Inside the left upright of a restaurant robot, one member carries the two upper trays and lets a technician move them. Heights run along the upright from its middle; it leans back 7.5 degrees. At each end a 72 mm wide, 9 mm thick block lies against the member's outer side, with M4 threads at 203 and 231 mm and holes for 5 mm spring pins at 217 mm, all 24 mm to each side of the centre line. Tray brackets come from the inner side, each with a level tongue of 24 × 4 mm and three M4 screws: one 8.5 mm above the tongue's middle, two 8 mm below and 16 mm to each side. Trays normally sit at −129.5 and +121.7 mm, and spare places are wanted no more than 80 mm apart. Between the covers there are 24 mm of depth and 95 mm of width, shared with cables. On the centre line, 185 mm above and below the middle, a 3.5 mm screw passes from the inner cover through the member into a boss of the outer one. A shove bends the upright sideways by up to 40 N m at the lower tray. Make 3,000 a year.

The member has to be thin for the covers, yet stiff sideways. A flat strip of 78 × 5 mm, cut by a 25 mm slot, has a section modulus of only 221 mm³ and would see 180 MPa. Two flanges, 2.5 mm thick and 22 mm deep overall, raise it to about 617 mm³ and bring that down to 65 MPa. So it is an extruded 6061 channel, open outward.

The flanges leave 73 mm between them, so the 72 mm end blocks nest inside, and the cables run in the same channel. Two 5 mm spring pins at each end fix the alignment, and four M4 screws clamp.

The 5 mm web is enough for M4 threads. It has seven places: the two working ones and five spares, at most 76 mm apart. Each slot is turned 7.5 degrees against the channel so that it lies level, and measures 25 × 5 mm, which leaves the tongue some play. The channel is sawn to 482 mm, then slotted, drilled and tapped.

CAD program (FreeCAD, mm):

```python
"""Left core. x counts from the robot's middle, y aft from the upright's front face and z up along the upright.

The upright's middle lies at z = 403, and its centre line at y = 51. The knees are the blocks at the core's ends, and the skin is the outer cover.
"""

import math
import FreeCAD as App
import Part
from FreeCAD import Vector

SIDES = (1, -1)
UP = Vector(0, 0, 1)
RIGHT = Vector(1, 0, 0)
CLEAR = {3: 3.4, 3.5: 3.9, 4: 4.5, 5: 5.5, 6: 6.6, 8: 8.2}  # clearance holes by screw size
TAPPED = 4
LEAN = 7.5
FRAME = App.Placement(Vector(0, -44, 267), App.Rotation(RIGHT, -LEAN))
DEPTH = 102
SHELL_T = 2.5
MID = DEPTH / 2
NARROW = 198
WIDE = 214
MIRROR_W = 403  # the uprights are alike above and below this
HOLE_SPAN = 48
CORE_W, CORE_WEB, CORE_FLANGE, CORE_H, CORE_TOP = 78, 5, 2.5, 22, 644
CORE_ROWS, SKIN_ROWS = (606, 634), (588, 708)
FRAME_PIN = (5, 12)
TRAYS = [(299, 4, 480, 397), (551, -8, 500, 428), (800, -18, 500, 428)]
PAN_T = 2.5
TONGUE, TONGUE_DROP = (24, 4), 17  # goes into a slot of the upright
SUPPORT_SCREWS = [(0, 8.5), (-16, -8), (16, -8)]  # about the slot
SPARE_SLOTS = (198, 316, 387, 458, 568)


def outline(points, z):
    """A level face through points (x, y, corner radius)."""
    corners = []
    for k, (x, y, r) in enumerate(points):
        a, b, c = (Vector(q[0], q[1], z) for q in (points[k - 1], (x, y), points[(k + 1) % len(points)]))
        back, on = (a - b).normalize(), (c - b).normalize()
        half = back.getAngle(on) / 2
        reach = r / math.tan(half)
        corners.append((b + back * reach, b + (back + on).normalize() * (r / math.sin(half) - r), b + on * reach))
    edges = []
    for here, ahead in zip(corners, corners[1:] + corners[:1]):
        edges.append(Part.Arc(*here).toShape())
        edges.append(Part.LineSegment(here[-1], ahead[0]).toShape())
    return Part.Face(Part.Wire(edges))


CORE_X, THROUGH_UPRIGHT = WIDE + SHELL_T, 36


def paired(rows):
    """Heights of the upper knee, and the same at the lower one."""
    return [*rows, *(2 * MIRROR_W - w for w in rows)]


def on_upright(z):
    """The distance along the uprights' middle line at a height above the floor."""
    return (z - FRAME.multVec(Vector(0, MID, 0)).z) / math.cos(math.radians(LEAN))


SUPPORT_W_AT = [on_upright(z - PAN_T - TONGUE_DROP) for z, *_ in TRAYS]
CORE_SLOTS = sorted([*SPARE_SLOTS, *SUPPORT_W_AT[1:]])
KNEE_SCREWS = [(MID + s * HOLE_SPAN / 2, w) for w in paired(CORE_ROWS) for s in SIDES]
SKIN_SCREWS = [(MID, w) for w in paired(SKIN_ROWS)]
KNEE_PINS = [(MID + s * HOLE_SPAN / 2, w) for w in paired([sum(CORE_ROWS) / 2]) for s in SIDES]


def slot_screws(w):
    """The three holes round a tray slot, which lies level."""
    place = App.Placement(Vector(0, MID, w), App.Rotation(RIGHT, LEAN))
    spots = [place.multVec(Vector(0, a, b)) for a, b in SUPPORT_SCREWS]
    return [(p.y, p.z) for p in spots]


def across(spots, d):
    """Holes through the right upright's inner wall and frame, at points (y, z)."""
    return [Part.makeCylinder(d / 2, THROUGH_UPRIGHT, Vector(NARROW - 1, v, w), RIGHT) for v, w in spots]


def tray_slot(w):
    r = (TONGUE[1] + 1) / 2
    end = (TONGUE[0] + 1) / 2
    a = end - r
    face = Part.Face(Part.Wire([
        Part.LineSegment(Vector(0, -a, -r), Vector(0, a, -r)).toShape(),
        Part.Arc(Vector(0, a, -r), Vector(0, end, 0), Vector(0, a, r)).toShape(),
        Part.LineSegment(Vector(0, a, r), Vector(0, -a, r)).toShape(),
        Part.Arc(Vector(0, -a, r), Vector(0, -end, 0), Vector(0, -a, -r)).toShape(),
    ]))
    face.Placement = App.Placement(Vector(NARROW - 1, MID, w), App.Rotation(RIGHT, LEAN))
    return face.extrude(RIGHT * THROUGH_UPRIGHT)


def make_right_core():
    """An extruded channel, slotted and tapped for the tray supports at every height."""
    half, tip = CORE_W / 2, CORE_X + CORE_H
    section = [(CORE_X + CORE_WEB, half - CORE_FLANGE, 0.5), (tip, half - CORE_FLANGE, 1), (tip, half, 1), (CORE_X, half, 1.5)]
    profile = outline([(x, MID + s * v, r) for s in SIDES for x, v, r in section[::s]], 2 * MIRROR_W - CORE_TOP)
    core = profile.extrude(UP * (2 * (CORE_TOP - MIRROR_W)))
    cuts = []
    for spots, d in ((KNEE_SCREWS + SKIN_SCREWS, CLEAR[4]), (KNEE_PINS, FRAME_PIN[0]), ([p for w in CORE_SLOTS for p in slot_screws(w)], TAPPED)):
        cuts += across(spots, d)
    cuts += [tray_slot(w) for w in CORE_SLOTS]
    return core.cut(cuts)


result = make_right_core().mirror(Vector(0, 0, 0), RIGHT)
Part.show(result)
```
